Datum: floor under the steering axis; x across, y rearward, mm.
- Encloses the steered wheel of a 2 t driverless pallet truck at the front and both sides.
- Frame deck above: underside at 317, 696 wide.
- Hood laps outside it down to 290, with corners of radius 80; two M6 screws at x ±238, height 306.
- Bumper bolts to the front by six M8 at x ±228, heights 104, 124 and 144, and passes on knocks.
- Castor brackets are welded inside, at x ±343.
- Fork-frame side plates slide past: inner faces at x ±354, front edges at y 63.
- A scanner at x 0, y -450 looks past the front corners, between heights 52 and 88. Its view of 275° begins at x ±232 on the skirt's front, and reaches back to y -67 on the sides.
- Charging plate on the left: centre y -30, height 225, two M6 84 apart, leads through the middle.
- Scanner cable enters at x 0, height 136.
- 300 a year.

Between the castor brackets and the moving side plates there are 11 mm. I use 8 mm S235, which leaves 3 mm of running clearance and gives the M8 bumper screws a full 8 mm of thread, so no nuts are needed behind.

One laser-cut strip, 282 high, forms the front and both sides. Its corners are rolled to 80 outside, to follow the hood. The ends run to y 75 and lap 12 behind the side plates, so no gap opens there.

The lower edge stands 35 off the floor. Beyond x ±200 it slopes up to 90, just above the scanner's layer, and stays there round the corners. It returns to 35 along the sides, behind y -60.

All holes are cut flat, including a Ø32 way for the charging leads and a Ø16 one for the scanner. The long cut edges get a 0.3 break by brush, as hands meet them.

CAD program (CadQuery, mm):

```python
"""Skirt."""

import cadquery as cq

HOOD_CORNER = 80
HOOD_SCREW = (238, 306)
SKIRT_HALF, SKIRT_Y, SKIRT_Z, SKIRT_T = 351, (-197, 75), (35, 317), 8  # its ends lap inside the fork frame's side plates
SKIRT_ARCH = (200, -35, 90)  # the front corners stand higher, from this x to this y; the scanner looks out under them
TRAY_Z = (156, 160)
GUSSET_X = 200
GUSSET_BOLTS = (104, 124, 144)
EDGE_BREAK = 0.3  # brushed onto the cut edges of outer plates that are too large to tumble
CHARGER_AT, CHARGER_SCREWS = (-30, 225), 42
HOLE_D = {"battery": 44, "deck": 40, "roof": 30, "floor": 20, "skirt": 16}  # cable ways, each with its grommet
SIDES = (-1, 1)

(x, y, z), low, corner = SKIRT_ARCH, SKIRT_Z[0], SKIRT_Y[0] + HOOD_CORNER
bend = SKIRT_HALF - HOOD_CORNER
inner, front = SKIRT_HALF - SKIRT_T, SKIRT_Y[0] + SKIRT_T

skirt = (
    cq.Workplane("XY", origin=(0, 0, low))
    .moveTo(-SKIRT_HALF, SKIRT_Y[1])
    .lineTo(-SKIRT_HALF, corner)
    .tangentArcPoint((-bend, SKIRT_Y[0]), relative=False)
    .lineTo(bend, SKIRT_Y[0])
    .tangentArcPoint((SKIRT_HALF, corner), relative=False)
    .lineTo(SKIRT_HALF, SKIRT_Y[1])
    .lineTo(inner, SKIRT_Y[1])
    .lineTo(inner, corner)
    .tangentArcPoint((bend, front), relative=False)
    .lineTo(-bend, front)
    .tangentArcPoint((-inner, corner), relative=False)
    .lineTo(-inner, SKIRT_Y[1])
    .close()
    .extrude(SKIRT_Z[1] - low)
)

for s in SIDES:
    skirt = skirt.cut(
        cq.Workplane("XZ", origin=(0, corner, 0))
        .polyline([(s * x, low), (s * (x + 25), z), (s * SKIRT_HALF, z), (s * SKIRT_HALF, low)])
        .close()
        .extrude(HOOD_CORNER)
    )
skirt = skirt.cut(
    cq.Workplane("YZ")
    .polyline([(corner, low), (y, low), (y - 25, z), (corner, z)])
    .close()
    .extrude(SKIRT_HALF, both=True)
)

left = cq.Workplane("YZ", origin=(-SKIRT_HALF, 0, 0))
skirt = skirt.cut(left.pushPoints([CHARGER_AT]).circle(32 / 2).extrude(SKIRT_T))  # charging plate

# the cut edges on both faces; round holes under 20 across stay as they are
skirt = (
    skirt.edges("(not |Z) or >Y")
    .filter(lambda e: abs(e.Length() - SKIRT_T) > 0.001)
    .chamfer(EDGE_BREAK)
)

front_holes = [
    (6, [(s * HOOD_SCREW[0], HOOD_SCREW[1]) for s in SIDES]),
    (8, [(s * (GUSSET_X + 28), bolt_z) for s in SIDES for bolt_z in GUSSET_BOLTS]),
    (HOLE_D["skirt"], [(0, TRAY_Z[0] - 20)]),  # the scanner's cable
]
for d, centres in front_holes:
    skirt = skirt.cut(
        cq.Workplane("XZ", origin=(0, front, 0)).pushPoints(centres).circle(d / 2).extrude(SKIRT_T)
    )

skirt = skirt.cut(
    cq.Workplane("YZ", origin=(-SKIRT_HALF, 0, 0))
    .pushPoints([(CHARGER_AT[0] + s * CHARGER_SCREWS, CHARGER_AT[1]) for s in SIDES])
    .circle(6 / 2)
    .extrude(SKIRT_T)
)

result = skirt
```
